Two jaws grip a plug's round cord, 6.4 to 17.5 mm thick, against a 133 N pull. This one takes the screws' threads. Datum: the cord's axis, and the plane across it that holds both screws.

Between the jaws stand the shell's two ears, 10.4 mm thick, centred on the cord. Each has an 8.1 mm hole, 18.7 mm from the axis, and an inner channel 9.7 high whose floor is 12.9 from the axis.

The opposite jaw has tongues 2.9 thick and 4.7 high, centred 11.35 out. They fill one half of each channel, diagonally opposed, and reach 6 mm past the ears into this jaw.

The screws are ST3.9 × 25. With the clamp shut, their tips stand 16.2 mm from the axis on this side, where a hand may touch them. Either jaw may have to move 13.6 mm by itself, still guided.

The plug's end wall is 9 mm away; toward the cord there are 10.5 mm. V-0; 200,000 a year.

Guidance over the full 13.6 mm sets the tongues: 16.4 mm long, each in the free half of its channel. At full travel 2.8 mm is still inside. Pockets take the other jaw's tongues.

Two bosses, 7.9 mm across, slide in the ears' holes and help to carry the cord's pull. The screws form their threads in them, so no nuts are needed. The threaded length is 13.7 mm, of which 7.5 stays engaged with the clamp fully open. Sleeves run 0.5 mm past the shut screws' tips, so no hand meets a sharp end.

The saddle has a 9 mm radius, to suit the thickest cord. It comes within 2 mm of the cord's axis, so a matching pair shuts to 4 mm and squeezes a 6.4 mm cord. Three ribs, 2 mm wide, bite the jacket.

I mould it in V-0 nylon. Ribs, tongues, bosses and sleeves all lie along the screws, so the mould opens that way without side cores.

The model, in CadQuery:

```python
"""Rear jaw."""

from math import copysign
import cadquery as cq

DRAFT = 0.5
PLAY = 0.2
EAR_T = 10.4
WALL = 2.2
CLAMP_Z, CLAMP_X = 10.5, 18.7
JAW_L, JAW_TOP, JAW_FOOT, JAW_END = 50, 8, 9, 1.6
PAD_T, BAR_H, BAR_T = 3.2, 12.1, 7.8
CHEEK_R, CHEEK_TAPER, RECESS_D, RECESS_DEPTH = 26, 3.8, 10.2, 4.2
CORD_MIN = 4
SADDLE_R = 9
SADDLE_W = 16
RIB_T = 2
RIB_STEP = 4.7
TONGUE_X, TONGUE_T, TONGUE_H, TONGUE_L = 11.35, 2.9, 4.8, 16.4  # longer than a jaw's travel, so it never leaves the ears
STEM_D, SLEEVE_D, SLEEVE_TOP = 7.9, 6.6, 11.5
CLAMP_D = 3.9


def tongue_places(hand):
    """One above the middle of its channel and one below, so that those of the two jaws pass each other."""
    return [(side * TONGUE_X, side * hand * TONGUE_H / 2) for side in (1, -1)]


def cone(r_low, r_high, z, height):
    """An upright cone that stands on z."""
    return cq.Solid.makeCone(r_low, r_high, height, cq.Vector(0, 0, z), cq.Vector(0, 0, 1))


def at_clamps(shape):
    """The shape at both clamping screws."""
    return cq.Workplane().rarray(2 * CLAMP_X, 1, 2, 1).eachpoint(lambda loc: shape.moved(loc))


def jaw():
    """The blank of both jaws: z = 0 lies on the ears, y runs toward the blades."""
    end = JAW_L / 2 - JAW_END
    outline = (
        cq.Sketch()
        .segment((end, JAW_TOP), (-end, JAW_TOP))
        .arc((-end, JAW_TOP), (-JAW_L / 2, 0), (-end, -JAW_FOOT))
        .arc((-end, -JAW_FOOT), (0, -CLAMP_Z), (end, -JAW_FOOT))
        .arc((end, -JAW_FOOT), (JAW_L / 2, 0), (end, JAW_TOP))
        .assemble()
        .vertices()
        .fillet(0.8)
        .reset()
    )
    bar = outline.copy().rect(JAW_L + 2, BAR_H, mode="i").vertices().fillet(0.6).reset()
    blank = cq.Workplane().placeSketch(bar).extrude(BAR_T, taper=1).faces(">Z").edges().fillet(0.3)
    blank = blank.union(cq.Workplane().placeSketch(outline).extrude(PAD_T, taper=1))

    # cheek round the cord
    cheek = cq.Solid.makeCone(
        CHEEK_R,
        CHEEK_R - CHEEK_TAPER,
        CLAMP_Z - BAR_H / 2 + 1,
        cq.Vector(0, 0.6 - BAR_H / 2, BAR_T - 0.6 - CHEEK_R),
        cq.Vector(0, -1, 0),
    )
    blank = blank.union(
        cq.Workplane().placeSketch(outline).extrude(BAR_T, taper=1).intersect(cq.Workplane(obj=cheek))
    )

    # three ribs bite the jacket
    blank = blank.union(
        cq.Workplane().rarray(1, RIB_STEP, 1, 3).rect(SADDLE_W, RIB_T).extrude(0.3 - EAR_T / 2, taper=2)
    )
    blank = blank.cut(
        cq.Workplane("XZ", origin=(0, 0, (CORD_MIN - EAR_T) / 2 - SADDLE_R))
        .circle(SADDLE_R)
        .extrude(JAW_TOP, both=True)
    )

    # cored between the ribs, up to the tongues
    blank = blank.cut(
        cq.Workplane()
        .pushPoints([(-side * 0.5, side * RIB_STEP / 2) for side in (1, -1)])
        .rect(2 * TONGUE_X - TONGUE_T + 1 - PLAY, RIB_STEP - RIB_T)
        .extrude(BAR_T - WALL, taper=1)
    )
    # and behind them
    blank = blank.cut(
        cq.Workplane()
        .pushPoints([(x + copysign(TONGUE_T / 2 + 0.8, x), y) for x, y in tongue_places(1)])
        .rect(1.4, TONGUE_H - PLAY)
        .extrude(WALL, taper=1)
    )
    blank = blank.cut(
        cq.Workplane()
        .center(0, -1.5 * RIB_STEP)
        .rect(SADDLE_W, RIB_STEP - RIB_T)
        .extrude(PAD_T, taper=10)
    )

    # the tongues of the two jaws slide on each other in the ears' channels
    blank = blank.union(
        cq.Workplane()
        .pushPoints(tongue_places(1))
        .rect(TONGUE_T, TONGUE_H - PLAY / 2)
        .extrude(-TONGUE_L, taper=DRAFT)
    )
    blank = blank.faces("<Z").edges().chamfer(0.5)
    # pockets for the other jaw's tongues
    blank = blank.cut(
        cq.Workplane()
        .pushPoints(tongue_places(-1))
        .rect(TONGUE_T + PLAY, TONGUE_H + PLAY / 2)
        .extrude(TONGUE_L - EAR_T + PLAY, taper=DRAFT)
    )

    blank = blank.cut(at_clamps(cone(RECESS_D / 2 - 0.4, RECESS_D / 2, BAR_T - RECESS_DEPTH, RECESS_DEPTH)))
    return (
        blank.faces(">Z")
        .edges("%CIRCLE")
        .filter(lambda e: abs(e.radius() - RECESS_D / 2) < 0.01)
        .fillet(0.4)
    )


floor = BAR_T - RECESS_DEPTH

# bosses slide in the ears and take the screws' threads
boss = cq.Workplane(obj=cone(STEM_D / 2 - 0.1, STEM_D / 2, 0.3 - EAR_T, EAR_T - 0.3)).edges("<Z").chamfer(1)
rear = (
    jaw()
    .union(at_clamps(boss.val()))
    .cut(at_clamps(cone(0.42 * CLAMP_D, 0.39 * CLAMP_D, -EAR_T, EAR_T)))
    .cut(at_clamps(cone(0.39 * CLAMP_D, 0.42 * CLAMP_D, 0, EAR_T)))
)

# sleeves shroud the screws' tips
rear = rear.union(at_clamps(cone(SLEEVE_D / 2 + 0.1, SLEEVE_D / 2, floor, SLEEVE_TOP - floor))).cut(
    at_clamps(cone(CLAMP_D / 2 + 0.15, CLAMP_D / 2 + 0.25, floor, SLEEVE_TOP - floor))
)

result = rear
```
